The tower of a camera crane is bolted down on two bearers that span the platform's side rails; two are made a year. The rails' inner faces stand 438.9 mm to either side of the centreline, and the rails are 76.2 mm high. The tower's 12.7 mm foot plate lies on rails and bearers alike. On each bearer it has four M16 bolts, 40 mm long, 50 and 130 mm to either side of the centreline, which can be reached only from above. Cables pass up through the foot 65 mm behind the front bearer's bolts. The tower's two main plates stand 171 mm from the centreline and press on the front bearer with up to 11 kN in all, while the rear one can be pulled up with about 3 kN.

The bolts have to hold in the bearer itself, since no nut can be reached. In the 6.35 mm wall of a box section an M16 thread would get about three turns. So this is solid S235 bar, 50.8 × 76.2 mm, with blind threads 32 mm deep. The bolts reach 27.3 mm into them, and 34 mm of metal is left below the drill's point.

The bar is as high as the rails, so the foot plate rests flat on everything. It is sawn to 877.8 mm and welded between them.

With 5.5 kN under each tower plate, 268 mm from the rail, the bending is 1,470 N m. The solid section takes it at 1,470,000 / 49,200 = 30 MPa. The bolt holes lie between the plates, under the same moment, and leave a section modulus of 36,900 mm³: there it is 1,470,000 / 36,900 = 40 MPa, still far below the yield of S235. The price is weight: 26.4 kg each, where a tube would weigh about 10 kg.

The model, in OpenSCAD:

```openscad
// Tower bearer. It lies along z, centred on the origin, with its top toward +y.

$fn = 96;

INCH = 25.4;
TUBE2 = 2 * INCH;
TUBE3 = 3 * INCH;
PITCH = 2;  // M16, ISO metric coarse
RAIL_Y = 477;
CROSS_L = 2 * RAIL_Y - TUBE3;
TOWER_BOLTS = [-130, -50, 50, 130];

// A hole down from the origin, flat-ended or with the drill's point.
module bore(diameter, depth, point = false) {
    tip = point ? diameter / 2 * tan(31) : 0;
    rotate_extrude()
        polygon([[0, -depth - tip], [diameter / 2, -depth], [diameter / 2, 2], [0, 2]]);
}

// A blind tapped hole down from the origin, drilled three pitches deeper.
module tapped(size, depth, pitch = PITCH) {
    bore(round((size - pitch + 0.01) * 10) / 10, depth + 3 * pitch, point = true);
    bore(size, depth);
}

difference() {
    cube([TUBE2, TUBE3, CROSS_L], center = true);
    for (z = TOWER_BOLTS)
        translate([0, TUBE3 / 2, z])
            rotate([-90, 0, 0])
                tapped(16, 32);
}
```
